- Closes the back of a torch lifter against dust, and carries two gas valves. Datum: x = 0 on the lifter's axis, z = 0 at its underside.
- The open back reaches from x = -71 to 39 and z = 0 to 175. Inside the lifter, two decks have M4 threads at x = -35 and 22, z = 5 and 170.
- Fuel valve: a body 22 wide at x = 8, z = 33 to 63, with M4 threads at z = 39 and 57.
- Oxygen valve: a body from x = 42 to 91 at the same height, with M4 threads at x = 80, z = 39 and 57. With its outlets it weighs 0.5 kg, centred about 20 mm behind the plate.
- Ten wires, a 10 mm bundle, leave the lifter low on the left, near x = -49, z = 16, and must not chafe.
- 400 a year.

It is a cover first, so it is flat sheet: DC01, 1.5 mm, laser cut and powder coated. Without bends it needs only deburring before coating.

The main field is 110 x 175 and fills the back. The oxygen valve stands beside the lifter, so an ear runs out to x = 91, where the valve's body ends. It is 34 mm high, 2 mm more than the valve above and below. The valve's weight acts mostly in the sheet's own plane. The 20 mm behind it twist the ear by 5 × 20 = 100 N mm, which gives only 3 × 100 / (34 × 1.5²) = 4 MPa.

All eight screw holes are 4.5 for M4. Four go into the decks, and two into each valve from the front.

The wires leave through a 14 mm hole at (-50, 22), which takes a rubber grommet with a 10 mm bore. Corners are rounded by 2 mm for the coating.

CAD program (CadQuery, mm):

```python
"""Valve plate, drawn lying flat: the brief's z runs along y here, and the sheet's thickness along z."""

import cadquery as cq

SHEET = 1.5
LIFT_LEFT = -71
LIFT_RIGHT = 39
LIFT_H = 175
LIFT_T = 10
LIFT_LEVELS = (LIFT_T / 2, LIFT_H - LIFT_T / 2)
BACK_SCREW_X = (-35, 22)
VALVES_X = (8, 80)
VALVE_Z = 48
VALVE_SIDE = 22
GROMMET_AT, GROMMET_HOLE = (-50, 22), 14
CLEAR = {3: 3.4, 4: 4.5, 5: 5.5, 6: 6.6}

VALVE_SCREWS = [(x, VALVE_Z + side * 9) for x in VALVES_X for side in (-1, 1)]

valve_tab = (
    cq.Workplane("XY")
    .center(VALVES_X[1] - 20, VALVE_Z)
    .rect(40 + VALVE_SIDE, 34)
    .extrude(SHEET)
)

plate = (
    cq.Workplane("XY")
    .moveTo(LIFT_LEFT, 0)
    .rect(LIFT_RIGHT - LIFT_LEFT, LIFT_H, centered=False)
    .extrude(SHEET)
    .union(valve_tab)
    .edges("|Z")
    .fillet(2)
)

plate = (
    plate.faces(">Z")
    .workplane(origin=(0, 0, 0))
    .pushPoints([(x, z) for x in BACK_SCREW_X for z in LIFT_LEVELS] + VALVE_SCREWS)
    .hole(CLEAR[4])
    .faces(">Z")
    .workplane(origin=(0, 0, 0))
    .pushPoints([GROMMET_AT])
    .hole(GROMMET_HOLE)
)

result = plate
```
